This plate brings a 55 A connection out to the right of a resistor bank, where the crane builder bolts on a cable lug.

Datum is the axis of the column that holds it. There it is clamped at 2.5 kN between a ceramic bushing above, with a flat face of 33 mm, and a ceramic flange below, whose 20 mm spigot passes through the plate. Fired ceramic strays by 1%.

A 6.35 mm steel rod runs front to back under the plate, 49 mm to the right of the axis. A pad 40 mm square, 3 mm thick, draws it up with two M6 x 30 bolts at 2,080 N each. They stand 10 mm either side of the rod: the left one 10 mm behind the axis, the right one 10 mm in front. The lug goes on the left one and may pull with 45 N in any direction.

Nut and spring washer take 7 mm, and 9 mm of thread must stay free, so the plate can be 4.5 mm thick at most. It works indoors in dusty air. Yearly need: 6,000.

Clamping the rod decides the material. The plate bridges it, and each bolt pulls 10 mm away: 2,080 × 10 / 62 = 335 MPa in a section 40 mm wide and 3.04 mm thick. S355 just bears that; S235 would yield. A vertical cable pull bends the plate beside the column, not over the rod, with less than 45 × 40 / 62 = 29 MPa.

The shape is a flat rectangle, 86 x 40 mm, pierced and blanked in a compound die and then zinc plated. With 3.04 mm of thickness, the lug's stud keeps 10.6 mm of free thread.

The 21 mm hole leaves 0.5 mm a side round the ceramic spigot for firing scatter. To the left of it the plate reaches 17 mm from the axis, so the bushing's 33 mm face is supported all round. At the other end it covers the whole clamp pad.

The bolts have 6.6 mm holes on one diagonal of a 20 mm square. Two spare 9 mm holes lie on the other, closed from below by the pad. Every hole keeps at least 5.5 mm of metal to the edge, ample for piercing this thickness.

The part in build123d (millimetres):

```python
"""Cable plate."""

from build123d import *

CORNER = 2
PLATE = 3.04  # stiff enough to clamp the steel rod
ROD_X = 147
CABLE_HOLE = 21
PAD, HOLE_PITCH = 40, 20
BOLT_HOLE, SPARE_HOLE = 6.6, 9  # M6 bolts on one diagonal, spare holes on the other
CABLE_X = 196
CABLE_BACK = 17
BOLT_HOLES = [(s * HOLE_PITCH / 2, -s * HOLE_PITCH / 2, BOLT_HOLE) for s in (-1, 1)]
PAD_HOLES = BOLT_HOLES + [(dx, -dy, SPARE_HOLE) for dx, dy, _ in BOLT_HOLES]


def pad_holes(x, y, plane=Plane.XY, pattern=PAD_HOLES):
    """The holes of a bolted connection."""
    with BuildSketch(plane) as holes:
        for dx, dy, d in pattern:
            with Locations((x + dx, y + dy)):
                Circle(d / 2)
    return holes.sketch


tip = CABLE_X - ROD_X + PAD / 2
with BuildPart() as plate:
    with BuildSketch():
        with Locations(((tip - CABLE_BACK) / 2, 0)):
            RectangleRounded(tip + CABLE_BACK, PAD, CORNER)
        Circle(CABLE_HOLE / 2, mode=Mode.SUBTRACT)
        add(pad_holes(CABLE_X - ROD_X, 0), mode=Mode.SUBTRACT)
    extrude(amount=PLATE)

result = plate.part
```
